The two driven wheels of an indoor store robot need a tread on their aluminium hubs.

- The hub's rim is 188 mm in diameter, 45 mm wide and 7 mm thick. It may be drilled or grooved, but not right through.
- The finished wheel rolls at 200 mm in diameter; odometry depends on it.
- Load: up to 540 N on the floor, and 25 N m from the brake, both ways.
- The robot also turns on the spot, which scrubs the tread sideways.
- Floors are smooth tile and vinyl, with 8 mm door lips.
- The tread must never creep round the rim or walk off it.
- 300 wheels a year.

A stretched or glued ring could creep under a locked brake, so the tread is moulded straight onto the finished hub and locked by its shape. I use TPU, 6 mm thick and 40 mm wide.

Sixteen drilled pockets in the rim fill with tyre material and become pegs, 8 mm in diameter with 3.5 mm straight sides. The brake's 25 N m is 266 N at the rim. Spread over 16 pegs of 50 mm² each, that is 0.33 MPa in shear, without counting any bond. The pegs' pointed ends reach 5.9 mm deep and leave about 1 mm of the rim.

The mould parts at the middle of the tread. Each half falls away by 1.5 degrees, which releases the mould and gives a slight crown, so that the wheel rolls on its middle and scrubs less when it turns. The outer edges have a 4 mm radius.

CAD program (CadQuery, mm):

```python
"""Tyre."""

import math
import cadquery as cq

WHEEL_D = 200
TYRE_W = 40
RIM_D = 188
PEG_COUNT = 16
PEG_D = 8
PEG_L = 3.5


def tan(a):
    return math.tan(math.radians(a))


def tyre_pegs(z):
    """Drilled pockets round the rim; the tyre fills them, and is locked against turning and sliding off."""
    peg = (
        cq.Workplane("XY")
        .polyline([(-PEG_L - 0.3 * PEG_D, 0), (-PEG_L, PEG_D / 2), (1, PEG_D / 2), (1, 0)])
        .close()
        .revolve(360, (0, 0, 0), (1, 0, 0))
        .val()
    )
    return (
        cq.Workplane("XY", origin=(0, 0, z))
        .polarArray(RIM_D / 2, 180 / PEG_COUNT, 360, PEG_COUNT)
        .eachpoint(lambda loc: peg.moved(loc), combine=False)
    )


r, w, lean = WHEEL_D / 2, TYRE_W / 2, TYRE_W / 2 * tan(1.5)
tyre = (
    cq.Workplane("XZ")
    .polyline([(RIM_D / 2, -w), (r - lean, -w), (r, 0), (r - lean, w), (RIM_D / 2, w)])
    .close()
    .revolve(360, (0, 0, 0), (0, 1, 0))
    .faces("|Z")
    .edges(cq.selectors.RadiusNthSelector(-1))
    .fillet(4)
    .union(tyre_pegs(0))
)

result = tyre
```
